One shaft runs across the body of a toy dog and turns a pair of legs together. A spring-loaded clutch sits at its middle.

Distances are from the shaft's middle, to either side:
- Leg hubs press on from 18.1 to 26.5 mm. Their sockets are hexagons, 3.96 mm across flats, with one corner cut off 1.68 mm from the axis.
- A position sensor at 12.8 to 17.8 mm on one side has the same keyed hexagon, at 4 mm and 1.7 mm.
- A clutch bush presses on from -5.4 to 2.6 mm, with a plain hexagon of 3.97 mm.
- A gear turns free round the shaft, in a 4.77 mm bore.
- Gear, clutch and bush fill the length between -12 and 12 mm and must be kept there against a 64 N spring.
- Both legs point the same way. Torque: 0.4 N m.
- Indoor air; 400,000 a year.

Every socket is a hexagon, so I start from drawn bar, 4 mm across flats, whose faces need no machining. It is free-cutting steel, 11SMnPb30, sawn just over its final 53 mm. Ordinary drawn bar (h11) may be as thin as 3.925 mm and would lie loose in the hubs and the bush, so the bar is ordered to h9, 3.97 to 4 mm. Zinc 0.005 mm thick adds 0.01 mm across flats: the thinnest bar is then still tight in both, and the thickest is only 0.01 mm tight in the sensor.

Each end is faced and chamfered, so that the hubs start easily, and gets a groove 3.2 mm in diameter and 0.7 mm wide, beginning 12 mm from the middle. An E-clip in each groove holds the stack against the spring. The groove is the weakest section: 16 x 400 N mm / (3.14 x 3.2³) = 62 MPa in torsion, well within this steel.

One corner is milled to 1.7 mm from the axis, on the same side at both ends, from 12.5 mm outward. Hubs and sensor then go on one way only, and the legs line up. The flat stops short of the bush, which grips the full hexagon. Tumbling takes off the burrs, and zinc plating keeps off rust.

CAD program (build123d, mm):

```python
"""Cross shaft."""

from build123d import *

HEX, SHAFT_HALF, SHAFT_CHAMFER = 4, 26.5, 0.3
MASTER_FLAT, FLAT_FROM = 1.7, 12.5    # one corner is milled off each end, toward the paws: hubs and potentiometer go on one way only
JOURNAL_END = 12
CLIP = (3.2, 7, 0.6)             # DIN 6799: groove, outside, thickness


def box(x, y, z):
    """A block between pairs of coordinates."""
    low, high = zip(*map(sorted, (x, y, z)))
    return Solid.make_box(*(b - a for a, b in zip(low, high)), Plane(low))


def both(half, middle=0):
    return middle - half, middle + half


with BuildPart() as shaft:
    with BuildSketch():
        RegularPolygon(HEX / 2, 6, major_radius=False)
    extrude(amount=SHAFT_HALF, both=True)
    with BuildSketch(Plane.XZ):
        for s in (1, -1):
            with Locations((CLIP[0] / 2 + 1, s * (JOURNAL_END + 0.35))):
                Rectangle(2, CLIP[2] + 0.1)
            end = HEX / 2 - SHAFT_CHAMFER
            Polygon(*((r, s * z) for r, z in ((end, SHAFT_HALF), (end + 1, SHAFT_HALF - 1), (end + 1, SHAFT_HALF))[::s]), align=None)
    revolve(axis=Axis.Z, mode=Mode.SUBTRACT)
    add([box((MASTER_FLAT, HEX), both(HEX), (s * FLAT_FROM, s * SHAFT_HALF)) for s in (1, -1)], mode=Mode.SUBTRACT)

result = shaft.part
```
